Pupils turn a small desk model by this grip, at about 60 turns a minute. It stands square on the side of a crank arm. Distances are from the arm's centre plane, positive towards the pupil.

- The arm is a stick 5.5 mm square. The grip must stay square to it and come off by hand when the joint needs repair. The binding takes about 6 mm on each side of the centre.
- The model's front wall is at -16 mm, with nothing on it standing more than 3 mm proud.
- At least 30 mm of length is wanted in front of the arm for the fingers.
- The front limit for the whole model is at +54 mm.
- It must bear 4 N sideways at its tip.
- It must be comfortable in a child's fingertips. Quantity: 60 a year.

Fingertips want a round grip, and 6 mm beech dowel is smooth, cheap and needs only sawing to length and one notch. Of its 45 mm, 36 mm lie ahead of the arm's centre, which gives 33 mm in front of the arm itself. The other 9 mm run behind it for the binding and end 7 mm from the wall.

A round stick on a square one would roll and lean. A flat-bottomed notch, 5.5 mm wide and 1.5 mm deep, takes the arm as a push fit and keeps the two square. A rubber band wound crosswise then holds the joint and can be unwound by hand.

The notch is the weakest section, with 4.5 mm of depth left. A 4 N push at the tip bends it with 4 × 36 = 144 N mm, about 11 MPa, which is small for beech. The ends are tumbled so that no sharp edge meets the fingers.

The part in build123d (millimetres):

```python
"""Handle. Its origin is the rear end, with z towards the pupil; the arm's centre plane is at z = 9."""

from build123d import *

STICK = 5.5
HANDLE_D = 6
HANDLE_L = 45
HANDLE_TAIL = 9
NOTCH_DEPTH = 1.5  # the handle is notched for the arm, a push fit; under the band


def notch(width, along):
    """The section of the notch that takes a square stick, in the -x side of a stick of that width."""
    with BuildSketch(Plane.XZ) as section:
        with Locations((-width / 2, along)):
            Rectangle(2 * NOTCH_DEPTH, STICK)
    return section.sketch


arm_notch = notch(HANDLE_D, HANDLE_TAIL)
with BuildPart() as handle:
    with BuildSketch():
        Circle(HANDLE_D / 2)
    extrude(amount=HANDLE_L)
    extrude(arm_notch, amount=HANDLE_D, both=True, mode=Mode.SUBTRACT)

result = handle.part
```
